While a robot unscrews the cap, a sample tube of smooth polypropylene, 16 mm in diameter, must not turn in its clamp. Two square-vee jaws press on it with 106 N at each of four flanks, and opening takes up to 1 N m; we need the lining for one flank, 100 a year. The flank is 20 mm long along the tube and about 14 mm wide, the tube bears roughly 10 mm from the vee's root, the jaws close far enough for a lining 1.5 to 2.5 mm thick, and alcohol disinfectant is used daily.

Shared over four flanks at 8 mm radius, 1 N m is 31 N a pad, so the lining needs a friction coefficient of at least 0.3 under 106 N. Bare metal on smooth plastic is doubtful there. Rubber at about 0.5 would hold 1.7 N m.

I cut the pad from 2 mm NBR sheet and glue it to the flank. It is 20 mm long, the full jaw, to spread the load along the tube. It is 8 mm wide, which covers the contact line with 4 mm on each side and stays clear of the vee's root. Over the whole pad, 106 N is only 0.66 MPa.

The corners have a 1 mm radius. Friction on wet tubes and life under disinfectant are to be tested; a worn pad can be peeled off and replaced.

CAD program (CadQuery, mm):

```python
"""Jaw pad."""

import cadquery as cq

CLAMP_JAW_W = 20
PAD_W = 8
PAD_T = 2

result = (
    cq.Workplane("XY")
    .rect(CLAMP_JAW_W, PAD_W)
    .extrude(PAD_T)
    .edges("|Z")
    .fillet(1)
)
```
